The upper half of a ball joint's bearing, for a car's suspension. The ball is 27 mm in diameter; take its centre as datum. The steel housing round it has a 32 mm bore, and a closing plate lies 15.5 mm above the centre. The lower seat half ends 0.4 mm below the centre. An O-ring, 20 mm inside and 5 mm thick, sits under the plate and must press this half on the ball with about 20 per cent squeeze, to give steady friction and take up wear. In a hard stop the ball pushes sideways on this half with about 9 kN. The ball turns and tilts in grease. Two per assembly make 80,000 a year.

Acetal slides well on greased steel, and at 80,000 a year it is injection moulded. The cup starts at the ball's centre, so the 0.4 mm gap to the lower half lets it follow the ball as it wears.

A band 7 mm high fits the housing's bore with a light push fit. It puts steel behind the plastic where the side load comes: 9 kN over about 180 mm² is 50 MPa. Above the band the outside tapers in, which holds the wall to about 5 mm at the shoulder's outer edge, where a straight side would make it 6. That is still twice the 2.5 mm at the rim, so the moulder must watch for voids there.

The O-ring's shoulder is 11.5 mm above the centre. That leaves 4 mm under the plate for a 5 mm ring, the 20 per cent asked for. The crown inside the ring ends 0.1 mm short of the plate, so the O-ring does the pressing.

A flat 0.7 mm deep on one side takes the gate, whose stub then can't touch the housing. It also leaves a strip of the band nearly 10 mm wide with no steel behind it. Pushed that way, only about 112 mm² would be backed, and 9 kN would make 80 MPa instead of 50. So the cup must go in with its flat turned away from the push of a hard stop.

CAD program (CadQuery, mm):

```python
"""Seat cup. An O-ring on its shoulder, squeezed 20 per cent by the plate, presses it on to the ball; its crown stands just clear of the plate."""

from math import radians, tan
import cadquery as cq

LIGHT_PRESS = 0.05
JOINT_BALL = 27
SEAT_R = 16
SEAT_SHOULDER = 11.5
SEAT_TOP = 15.5
O_RING_R = 12.5
CUP_BAND = 7  # how far above the ball's centre the housing backs the seat cup against side loads
GATE_SINK = 0.7  # a flat on each seat half keeps its gate's stub off the housing's bore


def gate_flat(grow, side):
    """The plane of a seat half's flat, drafted from the parting toward that side."""
    return cq.Plane(origin=(SEAT_R + grow - GATE_SINK, 0, 0), xDir=(0, 1, 0), normal=(1, 0, side * tan(radians(1))))


grow = 0

r, o_ring, shoulder, top = SEAT_R + grow + LIGHT_PRESS / 2, O_RING_R + grow / 2, SEAT_SHOULDER + grow, SEAT_TOP + grow - 0.1

body = (
    cq.Workplane("XZ")
    .polyline([(0, 0), (r, 0), (r, CUP_BAND), (o_ring + 2.3, shoulder), (o_ring - 2.6, shoulder), (o_ring - 3, top), (0, top)])
    .close()
    .revolve(360, (0, 0, 0), (0, 1, 0))
    .edges("%CIRCLE")
    .filter(lambda e: abs(e.Center().z - shoulder) < 0.01)  # both edges of the shoulder
    .fillet(0.5)
)
ball = cq.Workplane("XY").sphere(JOINT_BALL / 2 + grow)
beyond_flat = cq.Workplane(gate_flat(grow, 1)).rect(4 * SEAT_R, 4 * SEAT_R).extrude(5)

result = body.cut(ball).cut(beyond_flat)
```
